- Lifts one corner of a quadcopter, turning clockwise seen from above.
- Size class 10 × 5 inch: 254 mm across, 127 mm pitch. The next motor is 268 mm away with an equal disc.
- It stands on a flat seat 13 across, on a 5 mm shaft. The shaft's thread starts 8 mm above the seat and ends at 18; a flanged M5 nut, 7.1 high, clamps from above with 2 kN.
- Duty: about 13 N of lift at 8,400 rpm. In a burst, 45 N at up to 14,500 rpm.
- Drive is by friction at the seat, 0.9 N m at most.
- It meets grass, sun and damp air, and is replaced after crashes.
- 100,000 a year.

A twisted blade that is often replaced should come finished from a mould. PA6-GF30 adds stiffness to nylon's toughness.

Three blades share the lift, 15 N each in a burst. They are cambered aerofoils, 3.3 thick at 13 mm radius (3.7 along the shaft) and 0.8 at the tip. I estimate nearly 100 MPa at the root at 45 N, which needs a test with moist parts; at 13 N it is under a third of that. The lift pulls each blade's underside, where a sharp corner at the hub would raise the stress far beyond this estimate and could start a crack. A fillet of about 1 mm fills that corner and fades out toward the blade's edges, where I estimate under half the stress. As drawn, it still meets the blade and the hub at an angle of 15 to 25°, which must be blended smooth in the test parts and in the mould. By handbook factors the stress in the fillet is then still about 1.4 times the estimate, some 140 MPa in a burst, so the test needs parts that have it, before the mould is cut.

The blade follows the 127 mm pitch outside about 43 mm radius. Further in its angle stays at 25°. True pitch at 22 mm would make the blade 15 deep, far more than the hub's 9.

The hub is 18 across. Its height puts the nut 1 mm above the start of the thread. The bore is 5.03. Six pockets, cored from below, avoid a thick lump of plastic, and lie so that solid material leads into each blade. Above and between the blades the hub narrows upward by 0.7°. Under them, where the lower half of the mould shapes it, that taper would be an undercut of up to 0.08 mm, so there it narrows downward by 0.7°. The two tapers meet in a step of 0.1 to 0.3 mm.

The part in build123d (millimetres):

```python
"""Propeller CW."""

import functools
import math
from build123d import *

DRAFT = 0.7
PROP_R, PROP_PITCH, BLADES, ROOT_ANGLE = 127, 127, 3, 25
CAMBER, CAMBER_AT, BLADE_LAND = 0.055, 0.45, 0.3  # the mean line's rise and its place, as shares of the chord; the trailing edge's thickness
AEROFOIL = {0.5: 1.4845, 1: -0.63, 2: -1.758, 3: 1.4215, 4: -0.518}  # NACA four-digit thickness form: power of the chord's share, factor
HUB_D, HUB_H, HUB_BORE, HUB_EDGE = 18, 9, 5.03, 0.6
HUB_POCKET_AT, HUB_POCKET_D, HUB_POCKET_H = 5.8, 3, 6.5  # cored from below
HUB_STEP = 0.1  # the hub is set in this far where the upper half of the mould shapes it
HUB_PARTING = [(-6.1, -1), (7.2, -1), (5.6, 6.66), (-5.6, 1.44)]  # the lower half's share of the hub, up to a line through a blade's two edges
# the fillet under a blade: place on the skin, from tail to nose, and length of its legs
ROOT_FILLET = [(-0.95, 0.4), (-0.88, 0.75), (-0.77, 0.95), (-0.64, 0.95), (-0.5, 0.95), (-0.38, 0.75), (-0.28, 0.4)]
FILLET_SINK = 0.04  # into the blade and the hub, so that the faces cross
BLADE = [(6, -5, 5, 6.2, 4.0), (13, -6.5, 6.5, 7.8, 3.7), (22, -8, 8.3, 9.3, 3.2), (33, -9.4, 9.3, 10.1, 2.7), (46, -9.3, 10, 10.2, 2.3),
         (65, -7.8, 10.2, 9.4, 1.9), (85, -6.2, 9.2, 8.3, 1.5), (103, -4.8, 7, 7.4, 1.2), (116, -3.9, 4.5, 6.9, 1.0), (123, -3.4, 2.8, 6.6, 0.9),
         (PROP_R, -2.6, 0.5, 6.3, 0.8)]
UP = (Align.CENTER, Align.CENTER, Align.MIN)


def mean_line(row, hand, share):
    """The point of a blade's arched mean line at that share of the way from the leading to the trailing edge."""
    r, trail, lead, top, _ = row
    slope = min(PROP_PITCH / (2 * math.pi * r), math.tan(math.radians(ROOT_ANGLE)))
    arch = 1 - ((share - CAMBER_AT) / (CAMBER_AT if share < CAMBER_AT else 1 - CAMBER_AT)) ** 2
    return Vector(r, hand * (lead - (lead - trail) * share), top + (lead - trail) * (CAMBER * arch - slope * share))


def skin(row, hand, step):
    """A point of a blade's surface: step runs from -1 at the tail along the underside to 0 at the nose, and over the top to 1."""
    share = step ** 2
    half = (row[4] - BLADE_LAND / 3) * sum(factor * share ** power for power, factor in AEROFOIL.items()) + BLADE_LAND / 2 * share
    return mean_line(row, hand, share) + Vector(0, 0, math.copysign(half, step))


def blade_section(row, hand):
    """A cambered aerofoil with a round nose and a thin tail. Its thickness is laid off along the shaft, so the mould parts on the mean line."""
    steps = [k / 7 for k in range(-7, 8)]  # from the tail along the underside, round the nose and back over the top
    points = [skin(row, hand, step) for step in steps]
    return Face(Wire([Edge.make_spline(points, parameters=steps), Edge.make_line(points[-1], points[0])]))


def root_row(r):
    """A blade's row at a radius near the hub, on the curves through its first three."""
    rows = BLADE[:3]
    parts = [math.prod((r - b[0]) / (a[0] - b[0]) for b in rows if b is not a) for a in rows]
    return [sum(part * row[k] for part, row in zip(parts, rows)) for k in range(5)]


def fillet_section(step, leg, hand):
    """A slice of the fillet in the corner between a blade's underside and the hub."""
    lean, r = math.tan(math.radians(DRAFT)), HUB_D / 2
    for _ in range(8):  # closes in on the hub's surface
        corner = skin(root_row(r), hand, step)
        r = math.sqrt((HUB_D / 2 + corner.Z * lean) ** 2 - corner.Y ** 2)
    down, along = Vector(-lean, 0, -1), (skin(root_row(r + 1), hand, step) - corner).normalized()
    deep, corner = corner - (down + along) * 0.3, corner - (down + along) * FILLET_SINK
    low, out = corner + down * leg, corner + along * leg
    return Face(Wire([Edge.make_tangent_arc(low, down * -1, out), Edge.make_line(out, deep), Edge.make_line(deep, low)]))


@functools.cache
def propeller(hand):
    with BuildPart() as blade:
        loft([blade_section(row, hand) for row in BLADE])
        loft([fillet_section(step, leg, hand) for step, leg in ROOT_FILLET])
    widen = HUB_H * math.tan(math.radians(DRAFT))
    with BuildPart() as root:  # the hub under a blade narrows downward, out of the lower half of the mould
        Cone(HUB_D / 2, HUB_D / 2 + widen, HUB_H, align=UP)
        with BuildSketch(Plane.YZ.offset(HUB_D / 4)):
            Polygon(*[(hand * y, z) for y, z in HUB_PARTING][::hand], align=None)
        extrude(amount=HUB_D / 2, mode=Mode.INTERSECT)
    with BuildPart() as prop:
        Cone(HUB_D / 2 - HUB_STEP, HUB_D / 2 - HUB_STEP - widen, HUB_H, align=UP)
        fillet(prop.edges().filter_by(GeomType.CIRCLE).sort_by(Axis.Z)[-1], HUB_EDGE)
        with PolarLocations(0, BLADES):
            add(root.part)
            add(blade.part)
        Hole(HUB_BORE / 2)
        with PolarLocations(HUB_POCKET_AT, 2 * BLADES, 90 / BLADES):  # a spoke leads straight into each blade
            Cone(HUB_POCKET_D / 2, HUB_POCKET_D / 2 - widen, HUB_POCKET_H, align=UP, mode=Mode.SUBTRACT)
    return prop.part


result = propeller(-1)
```
